The heated surface of our shaker lies sunk in a plastic frame. We need a part that carries the heat up to a flat seat, on which users set or screw different plate holders. It must stay on when they change them.

Datum is the heated surface, 104 × 68 mm. The frame's opening round it is 110.4 × 74.4 mm with 2.2 mm corner radii, and the frame's top is 2.7 mm up. Holders overhang the frame, and those that are screwed down have their threads in it. Their seat should lie about 7 mm up. A soft seal presses from below on the outermost 2.2 mm. The heated plate has 2.4 mm holes at (±47.5, ±29.5), reached from beneath by M2 screws that stand 3.2 mm above its surface.

The temperature is up to 125 °C, the side load up to 31 N, and spills are likely. Build quantity is 400 a year.

Heat has to cross two joints and 7 mm of height, so this is one solid block of 6061 aluminium, 110 × 74 × 6.9 mm. It weighs about 150 g, which the shaker must balance, but a hollow block would heat unevenly.

The outline leaves 0.2 mm to the frame all round. It overhangs the heated plate by 3 mm, and this rim presses on the seal. The top stands 4.2 mm above the frame, so holders can reach over it without touching.

It is fastened from below through the heated plate, into four blind M2 threads 4.2 mm deep. Users cannot undo it by accident, and the upper face has no holes to let spills through. The tap drill goes 5.4 mm deep and leaves 1.5 mm closed.

Top edges have a 0.3 mm chamfer. The faces are milled flat and anodised against buffers and wiping.

The model, in OpenSCAD:

```openscad
// Flat adapter. Screwed down from below, it stays on under the plate holders.
//
// z is the height above the deck that the shaker stands on; the heated surface lies at z = 47.3.

$fn = 96;

function four(x, y) = [[x, y], [-x, y], [-x, -y], [x, -y]];

THREAD = 2;         // M2
PITCH = 0.4;
TAP_DRILL = 1.6;
LEAD_IN = 0.3;
FLAT_L = 110;
FLAT_W = 74;
PLATE_R = 3;
CONTACT_Z = 47.3;
FLAT_TOP = 54.2;
PLATE_SCREWS = four(47.5, 29.5);
FLAT_THREAD = 4.2;  // depth
eps = 0.01;

function pilot_depth(depth) = depth + 3 * PITCH;

// A hole that opens downwards at z0.
module holes(points, d, z0, z1) {
    for (p = points)
        translate([p[0], p[1], z0 - eps])
            cylinder(d = d, h = z1 - z0 + eps);
}

// Tapped from below, over a deeper pilot hole.
module blind_threads(points, face, depth) {
    holes(points, THREAD, face, face + depth);
    holes(points, TAP_DRILL, face, face + pilot_depth(depth));
}

// Rounded plate with a chamfer around its top.
module plate() {
    straight = FLAT_TOP - CONTACT_Z - LEAD_IN;
    hull()
        for (p = four(FLAT_L / 2 - PLATE_R, FLAT_W / 2 - PLATE_R))
            translate([p[0], p[1], CONTACT_Z]) {
                cylinder(r = PLATE_R, h = straight);
                translate([0, 0, straight])
                    cylinder(r1 = PLATE_R, r2 = PLATE_R - LEAD_IN, h = LEAD_IN);
            }
}

module adapter() {
    difference() {
        plate();
        blind_threads(PLATE_SCREWS, CONTACT_Z, FLAT_THREAD);
    }
}

adapter();
```
